This axle drives both rear wheels of a solar toy car. With distances in mm from the car's midline, wheels with 2 mm bores sit centred at ±26 and start at ±23; a gear with a 3 mm bore fills +12.5 to +15.4, is pushed on from the minus end and must stop there; the gear case has 3.1 mm bearings at +4 to +5.75 and +16.25 to +18. Slots 2.15 mm wide and saddles hold the ends, bearing at about ±31.2, and the room ends at ±33. It passes 3.4 mN m at stall and normally 30 N per wheel when a child leans on the car, at worst 60 N on one, and 50,000 a year are needed.

Two bearing sizes make this a stepped axle: a 3 mm shank 46 mm long through the gear case, and 2 mm ends for wheels and journals. The steps at ±23 mm are the wheels' stops.

The gear slides over the thin end and the plain shank, and meets only its own knurl, 3.1 mm over the crests. It stops at a 4.4 mm collar whose face lies at +15.4. The collar's other face keeps 0.15 mm from the bearing. Each wheel has a knurl of 2.1 mm, 2 mm long, so no bore is dragged over any knurl but its own.

C10C wire is cold headed: the ends are extruded, the collar is upset, and no bar is wasted. Then it is nickel plated.

With 30 N per wheel the 2 mm section sees 30 x 5.2 / 0.785 = 200 MPa. With 60 N on one wheel alone the bearing beside it takes 60 x 57.2 / 62.4 = 55 N, and the section reaches 55 x 5.2 / 0.785 = 364 MPa, near yield. That case has to be tested.

The model, in CadQuery:

```python
"""Rear axle, with its origin on the car's midline. +Z points to the brief's minus end, so the collar's face at +15.4 is at z = -15.4."""

import cadquery as cq

LEAD_IN = 0.3
WHEEL_W = 6.0
HUB_PROUD = 0.7
TRACK = 52.0
AXLE_D = 2.0
SHANK_D = 3.0
KNURL, KNURL_L, COLLAR_D, COLLAR_L = 0.1, 2.0, 4.4, HUB_PROUD  # a knurl raises the diameter by KNURL
SHOULDER = WHEEL_W / 2
REAR_AXLE_L = 65.0
FACE = 1.6
OUTPUT_HUB_L = 1.3
OUTPUT_LEVEL = -3.1
CASE_Y = 11.0


def turned(*profile):
    """A solid of revolution about Z through (radius, z) points; both ends close on the axis."""
    return (
        cq.Workplane("XZ")
        .polyline([(0, profile[0][1]), *profile, (0, profile[-1][1])])
        .close()
        .revolve(360, (0, 0, 0), (0, 1, 0))
    )


def wheel_seat(middle, end, backing):
    """(radius, z) from an axle's shoulder to its end: the knurl, then the plain pilot and journal."""
    shoulder, plain, raised = middle - SHOULDER, AXLE_D / 2, (AXLE_D + KNURL) / 2
    return [
        (backing / 2, shoulder), (raised, shoulder), (raised, shoulder + KNURL_L),
        (plain, shoulder + KNURL_L + LEAD_IN), (plain, end - LEAD_IN), (plain - LEAD_IN, end),
    ]


def rear_axle_profile():
    """The output gear passes the thin end and the plain shank freely, and meets no knurl but its own, against the collar."""
    outer = wheel_seat(TRACK / 2, REAR_AXLE_L / 2, SHANK_D)
    collar, face = OUTPUT_LEVEL - OUTPUT_HUB_L - CASE_Y, OUTPUT_LEVEL + FACE - CASE_Y
    plain, raised = SHANK_D / 2, (SHANK_D + KNURL) / 2
    gear_seat = [
        (plain, collar - COLLAR_L), (COLLAR_D / 2, collar - COLLAR_L), (COLLAR_D / 2, collar),
        (raised, collar), (raised, face), (plain, face + LEAD_IN),
    ]
    return [*((r, -z) for r, z in reversed(outer)), *gear_seat, *outer]


axle = turned(*rear_axle_profile())  # the straight knurls are drawn as plain bands over their crests

result = axle
```
